- Closes the sloping access opening of a robot's shoulder; taken off for work on the cables.
- Datum: centre of the flat mating face, x across, y up the slope, z outward.
- The face is an ellipse of 224 × 317 mm, with an opening of 168 × 248 mm.
- Three M6 threads, 10 mm deep, at (0, −136), (91, 47) and (−91, 47).
- A motor and its plugs stand out of the opening between y −112 and −25, within 40 mm of its middle line, and up to 50 mm proud of the face near y −60.
- No working load, but the arm swings at 400°/s and people lean on it.
- Dust and water jets, IP65; the seal must survive repeated opening.
- 150 a year.

A flat lid is ruled out by the motor, which stands 50 mm out of the opening. I therefore make a dome 66 mm high, with its inside at 62 mm. Its shape runs from the shoulder's ellipse to a 130 mm round top. As a sand casting in A356 it needs only a pattern and a core, and only the rim and the screw seats are machined.

For the seal I mill a recess inside the rim, whose floor lies 2 mm off the shoulder's face, to take a 3 mm foam strip. Three pads, 11 mm wide, bear metal to metal on the shoulder and fix the squeeze at 1 mm, however hard the screws are tightened. Between the pads the rim stands 0.85 mm clear. The recess passes inside the pads, so the screw holes lie outside the sealed room.

The M6 heads sit 12 mm above the face in scoops that open to the edge, where a key reaches them. A dent lies in one side of the dome.

The part in FreeCAD (millimetres):

```python
"""Shoulder cap."""

import math
import FreeCAD as App
import Part
from FreeCAD import Vector

CLEARANCE = {3: 3.4, 4: 4.5, 5: 5.5, 6: 6.6, 8: 9, 10: 11}
GASKET_FITTED = 0.85
FOAM_FITTED = 2
COVER_PAD, RECESS_CORNER = 11, 3.5  # width of the pads on which a cover is screwed down hard; corners of its seal's recess
DRAFT = 1.5
THIN_WALL = 4
CAP_ROWS = ((GASKET_FITTED, 112, 158.4), (5, 111.5, 154.5), (48, 101, 112), (66, 65, 65))  # height, half width, half length
CAP_SCREWS, CAP_SCOOPS, CAP_SCOOP_D, CAP_SEAT = ((0, -136), (91, 47), (-91, 47)), (270, 15, 165), 21, 12  # places; the way each scoop opens, and its width
CAP_DENT_AT, CAP_DENT_SIZE, CAP_DENT_FLOOR = (54, 52), (34, 20), 50
CAP_RECESS = (109.5, 154)
CAP_ROOM = ((GASKET_FITTED, 102.5, 147), (18, 102, 135), (45.5, 97.5, 109), (62, 64, 64))
SPOT_FACE = (13, 1.5)  # diameter and depth of a cover screw's seat


def lean(length):
    """What the draft takes over that length."""
    return abs(length) * math.tan(math.radians(DRAFT))


def outline(corners, z=0):
    """A closed outline from corners (u, v, radius)."""
    points, arcs, ends = [Vector(c[0], c[1], z) for c in corners], [], []
    for k, corner in enumerate(points):
        radius = corners[k][2] if len(corners[k]) > 2 else 0
        back = (points[k - 1] - corner).normalize()
        on = (points[(k + 1) % len(points)] - corner).normalize()
        half = back.getAngle(on) / 2
        ends.append((corner + back * (radius / math.tan(half)), corner + on * (radius / math.tan(half))))
        if radius:
            middle = corner + (back + on).normalize() * (radius * (1 / math.sin(half) - 1))
            arcs.append(Part.Arc(ends[k][0], middle, ends[k][1]).toShape())
        else:
            arcs.append(None)
    chain = []
    for k, arc in enumerate(arcs):
        if arc:
            chain.append(arc)
        chain.append(Part.LineSegment(ends[k][1], ends[(k + 1) % len(ends)][0]).toShape())
    return Part.Wire(chain)


def ellipse(z, half_width, half_length, at=(0, 0)):
    centre = Vector(at[0], at[1], z)
    if half_length > half_width:
        return Part.Ellipse(centre + Vector(0, half_length, 0), centre + Vector(-half_width, 0, 0), centre)
    return Part.Ellipse(centre, half_width, half_length)


def loft_ellipses(rows):
    return Part.makeLoft([Part.Wire([ellipse(*row).toShape()]) for row in rows], True, True)


def dent(*rows):
    """The dent in the cap, from rows (height above its floor, growth)."""
    return loft_ellipses([(CAP_DENT_FLOOR + up, CAP_DENT_SIZE[0] + out, CAP_DENT_SIZE[1] + out, CAP_DENT_AT) for up, out in rows])


def scoops(places, angles, d, floor, wider=0):
    """The recesses of a cover's screws, open to its edge; wider: the wall round them."""
    def plan(z, r):
        return outline(((-r, -r, r - 2), (35, -r - 4), (35, r + 4), (-r, r, r - 2)), z)
    scoop = Part.makeLoft([plan(floor, d / 2 + wider), plan(floor + 70, d / 2 + wider + 2 * lean(70))], True, True)
    placed = []
    for (x, y), angle in zip(places, angles):
        place = App.Placement(Vector(x, y, 0), App.Rotation(Vector(0, 0, 1), angle))
        placed.append(scoop.transformed(place.toMatrix()))
    return placed


def cap_skin():
    skin = loft_ellipses(CAP_ROWS)
    skin = skin.cut(dent((0, -1), (20, 1)))
    for scoop in scoops(CAP_SCREWS, CAP_SCOOPS, CAP_SCOOP_D, CAP_SEAT + SPOT_FACE[1]):
        skin = skin.cut(scoop)
    return skin


def directions(angle):
    """Along a pad, and square to it."""
    a = math.radians(angle)
    return Vector(math.cos(a), math.sin(a), 0), Vector(-math.sin(a), math.cos(a), 0)


def pad_end(at, angle, width=COVER_PAD):
    """The round end of a pad: start, middle and end of its arc."""
    screw = Vector(at[0], at[1], 0)
    out, across = directions(angle)
    return screw - across * (width / 2), screw - out * (width / 2), screw + across * (width / 2)


def cover_pads(places, angles):
    """From each screw out past the cover's edge. They set the squeeze of the seal, and leave the lip a narrow gap."""
    pads = []
    for at, angle in zip(places, angles):
        start, middle, end = pad_end(at, angle)
        far = directions(angle)[0] * 40
        pads.append(Part.Face(Part.Wire([
            Part.LineSegment(start + far, start).toShape(),
            Part.Arc(start, middle, end).toShape(),
            Part.LineSegment(end, end + far).toShape(),
            Part.LineSegment(end + far, start + far).toShape(),
        ])))
    return pads


def recess_corner(lip, size, at, angle, side):
    """The rounded corner between the lip and one side of a pad: its parameter on the lip, then its points on the lip, midway and on the pad."""
    screw = Vector(at[0], at[1], 0)
    across = directions(angle)[1]

    def touch(turn):
        point = lip.value(turn)
        normal = Vector(point.x / size[0] ** 2, point.y / size[1] ** 2, 0).normalize()
        return point, normal, point - normal * RECESS_CORNER

    turn = math.atan2(-at[0] / size[0], at[1] / size[1]) % (2 * math.pi)
    low, high = turn - 0.3, turn + 0.3
    for _ in range(60):
        turn = (low + high) / 2
        if (touch(turn)[2] - screw).dot(across) < side * (COVER_PAD / 2 + RECESS_CORNER):
            low = turn
        else:
            high = turn
    point, normal, centre = touch(turn)
    to_pad = across * -side
    return turn, point, centre + (normal + to_pad).normalize() * RECESS_CORNER, centre + to_pad * RECESS_CORNER


def seal_recess(size, places, angles):
    """Inside the lip and the pads, so that the screws stand outside the sealed room."""
    lip = ellipse(0, *size)

    def around(pad):
        (x, y), _ = pad
        return math.atan2(-x / size[0], y / size[1]) % (2 * math.pi)

    edges, last = [], 0
    for at, angle in sorted(zip(places, angles), key=around):
        start, middle, end = pad_end(at, angle)
        turn_in, lip_in, mid_in, pad_in = recess_corner(lip, size, at, angle, -1)
        turn_out, lip_out, mid_out, pad_out = recess_corner(lip, size, at, angle, 1)
        edges += [
            lip.toShape(last, turn_in),
            Part.Arc(lip_in, mid_in, pad_in).toShape(),
            Part.LineSegment(pad_in, start).toShape(),
            Part.Arc(start, middle, end).toShape(),
            Part.LineSegment(end, pad_out).toShape(),
            Part.Arc(pad_out, mid_out, lip_out).toShape(),
        ]
        last = turn_out
    edges.append(lip.toShape(last, 2 * math.pi))
    return Part.Face(Part.Wire(edges))


def cap_room():
    room = loft_ellipses(CAP_ROOM)
    for scoop in scoops(CAP_SCREWS, CAP_SCOOPS, CAP_SCOOP_D, -1, THIN_WALL):
        room = room.cut(scoop)
    return room.cut(dent((-THIN_WALL, 2.5), (20, 5)))


def cap_underside():
    """All that is open below the cap: the gap round the pads, and the seal's recess."""
    gap = Part.makeBox(240, 330, GASKET_FITTED, Vector(-120, -165, 0))
    for pad in cover_pads(CAP_SCREWS, CAP_SCOOPS):
        gap = gap.cut(pad.extrude(Vector(0, 0, GASKET_FITTED)))
    recess = seal_recess(CAP_RECESS, CAP_SCREWS, CAP_SCOOPS).extrude(Vector(0, 0, FOAM_FITTED))
    return gap.fuse(recess).removeSplitter()


# the foot from which the pads are left standing
foot = Part.Face(Part.Wire([ellipse(0, *CAP_ROWS[0][1:]).toShape()])).extrude(Vector(0, 0, GASKET_FITTED))

cap = cap_skin().fuse(foot)
cap = cap.cut(cap_underside())
cap = cap.cut(cap_room())

for x, y in CAP_SCREWS:
    cap = cap.cut(Part.makeCylinder(CLEARANCE[6] / 2, CAP_SEAT + SPOT_FACE[1], Vector(x, y, 0)))
    cap = cap.cut(Part.makeCylinder(SPOT_FACE[0] / 2, SPOT_FACE[1], Vector(x, y, CAP_SEAT)))

result = cap
Part.show(result)
```
